Under a drone's hull hangs an open-topped battery box; this part closes it. Millimetres from the craft's middle and the ground:
- Box: inside x ±60.5, y -78.8 to 82.8 at the rim; posts and ribs bear the part at z 33.
- Hull floor: underside z 34, 1.6 thick, with 3.2 holes at (±48, 0) for locating. It covers only the middle; the box's corners lie open under the rotors, in sun and rain.
- Six M2.5 screws pass from hull to box at (0, ±46) and (±57, ±13).
- Two battery packs: 47 wide, centred on x ±28.5, y up to 61, tops at z 28.6. They slide along y and must not lift.
- Upright circuit board: y 77.2 to 78.8, top z 32.8, to be steadied. Right behind it, box ribs up to 1.4 thick rise to z 33 at x ±17, ±38.6 and ±43.4.
- Its connector, x ±10.45, y 66.9 to 77.2, stands up into the hull.
- Keep it light. 1,000 a year.

Only 1 mm lies between the box's bearing ribs and the hull floor, so the roof is a 1 mm plate, clamped between the two by the six screws that pass through it. Its corners see the sun, hence ASA. It fits the rim with 0.15 mm a side.

Four long ribs, two over each pack, hang to z 28.8. That leaves the packs 0.2 mm to slide freely, and they can lift no further. Short ribs 2.5 mm deep stand on both sides of the circuit board and hold its upper edge; the corners between them stay square so that the board seats.

The connector's slot is 0.8 mm larger all round and has a 45 degree lead-in below, since the roof is lowered over it. This lead-in reaches x ±11.75, so the short ribs in front of the board begin at x ±12.5 and their root radius at ±12, 0.25 mm clear of it. Ribs that began at x ±11.5 would run in under the lead-in and trap a 0.5 mm undercut at each inner end, which a mould that opens straight can't release.

Large windows save weight where the hull floor closes them anyway. Two tapered dowels, 3 mm at the root, locate the plate, and the melt enters at their tips, where the marks are hidden in the hull.

The part in build123d (millimetres):

```python
"""Box roof."""

import functools
import math
from build123d import *

CAGE_Z0 = 34
DRAFT = 0.5  # on tall walls
WALL = 1.6
FLOOR_Z = CAGE_Z0 + WALL
BOX_SCREWS = [(0, -46), (0, 46), (-57, -13), (-57, 13), (57, -13), (57, 13)]
BOX_DOWELS = [(-48, 0), (48, 0)]
SCREW_HOLE = 3.1
GAP = 0.3  # between moulded pieces
ROOT_R = 0.5
BOX_W = 123.4
BOX_Y0, BOX_Y1 = -80, 84
BOX_SIDE = 1.2
ROOF_T = 1
ROOF_WINDOW_L, ROOF_RIB_T = 78, 1.2
BAY_X, BAY_Z = 28.5, 16.9
PACK_HEADROOM = 0.2
PACK_H = 23.4
PACK_L, PACK_PROUD = 163, 22
PACK_Y, PACK_Z = BOX_Y0 - PACK_PROUD, BAY_Z - PACK_H / 2
PLAY = 0.15  # on each side of a board, plug or lip in its moulded seat
XT60_L = 15.7
PCB_T = 1.6
POWER_Y = PACK_Y + PACK_L + 0.5 + XT60_L  # its face toward the packs
XT90_W = 20.9
XT90_H = 10.3
SUPPLY_SLOT = (-XT90_W / 2 - 0.8, XT90_W / 2 + 0.8, POWER_Y - XT90_H - 0.8, POWER_Y + 0.8)


def lean(height, degrees=DRAFT):
    return abs(height) * math.tan(math.radians(degrees))


def rect(x0, x1, y0, y1, radius=0):
    with BuildSketch() as plan:
        with Locations(((x0 + x1) / 2, (y0 + y1) / 2)):
            RectangleRounded(abs(x1 - x0), abs(y1 - y0), radius) if radius else Rectangle(abs(x1 - x0), abs(y1 - y0))
    return plan.sketch


def drafted(plan, z0, z1, widest, degrees=DRAFT):
    """A prism from z0 to z1 that has the plan's size at the level widest and tapers away from it."""
    with BuildPart() as prism:
        if z0 < widest:
            extrude(Pos(0, 0, widest) * plan, widest - z0, taper=degrees)
            mirror(about=Plane.XY.offset(widest), mode=Mode.REPLACE)
        if z1 > widest:
            extrude(Pos(0, 0, widest) * plan, z1 - widest, taper=degrees)
    return prism.part


def turned(profile, at=(0, 0)):
    """The (r, z) profile, revolved about the upright through at."""
    with BuildPart() as solid:
        with BuildSketch(Plane.XZ.rotated((0, 0, -110))):
            Polygon(*profile, align=None)
        revolve(axis=Axis.Z)
    return solid.part.moved(Pos(*at))


def spindle(r, z0, z1, level, at=(0, 0), way=-1, degrees=DRAFT):
    """A round body of radius r at level; away from it, it narrows (way -1) or widens (way 1)."""
    heights = sorted({z0, min(max(level, z0), z1), z1})
    return turned([(0, z0), *((r + way * lean(z - level, degrees), z) for z in heights), (0, z1)], at)


def inside_corners(part):
    """The edges along which two faces meet in a sharp hollow corner."""
    first, corners = {}, ShapeList()
    for face in part.faces():
        for edge in face.edges():
            normal = face.normal_at(edge @ 0.5)
            if first.setdefault(edge, normal).cross(normal).dot(edge % 0.5) > 0.7:
                corners.append(edge)
    return corners


def supply_slot(z, t):
    """Passes the supply socket through a wall from z to z + t, with a lead-in below."""
    x0, x1, y0, y1 = SUPPLY_SLOT
    with BuildPart() as slot:
        extrude(Pos(0, 0, z) * rect(x0, x1, y0, y1, 1), t)
        add(drafted(rect(x0 - 0.5, x1 + 0.5, y0 - 0.5, y1 + 0.5, 1.5), z, z + 0.5, z, 45))
    return slot.part


ROOF_Z = CAGE_Z0 - ROOF_T
PACK_END = PACK_Y + PACK_L


def box_plan(inset=0.0):
    return rect(-BOX_W / 2 + inset, BOX_W / 2 - inset, BOX_Y0 + inset, BOX_Y1 - inset, max(2.2 - inset, 0.7))


@functools.cache
def make_box_roof():
    """Lies in the box's rim, holds the packs down, and steadies the power board's upper edge."""
    with BuildPart() as roof:
        extrude(Pos(0, 0, ROOF_Z) * box_plan(BOX_SIDE + 0.15), ROOF_T)
        add([drafted(rect(x - ROOF_RIB_T / 2, x + ROOF_RIB_T / 2, BOX_Y0 + 6, PACK_END - 3), PACK_Z + PACK_H + PACK_HEADROOM, ROOF_Z, ROOF_Z)
             for x in (s * BAY_X + t * 15 for s in (1, -1) for t in (1, -1))])
        add([drafted(rect(s * BAY_X - half, s * BAY_X + half, y, y + ROOF_RIB_T), ROOF_Z - 2.5, ROOF_Z, ROOF_Z)
             for s in (1, -1) for y, half in ((POWER_Y - PLAY - ROOF_RIB_T, 16), (POWER_Y + PCB_T + PLAY, 8))])  # the front ones stay clear of the supply slot's lead-in
        fillet(inside_corners(roof.part).filter_by(lambda e: not POWER_Y - GAP < e.center().Y < POWER_Y + PCB_T + GAP), ROOT_R)  # the board's slot stays square
        add([spindle(1.5, CAGE_Z0, FLOOR_Z, CAGE_Z0, at, degrees=5) for at in BOX_DOWELS])
        with BuildSketch(Plane.XY.offset(ROOF_Z)):
            with Locations(*BOX_SCREWS):
                Circle(SCREW_HOLE / 2)
            RectangleRounded(22, ROOF_WINDOW_L, 4)  # the hull's floor shuts these windows
            with GridLocations(2 * BAY_X, 1, 2, 1):
                RectangleRounded(25, 64, 4)
            add([rect(-11, 11, -72, -52, 4), rect(-11, 11, 52, 62, 4)])
        extrude(amount=ROOF_T, mode=Mode.SUBTRACT)
        add(supply_slot(ROOF_Z, ROOF_T), mode=Mode.SUBTRACT)
    return roof.part


result = make_box_roof()
```
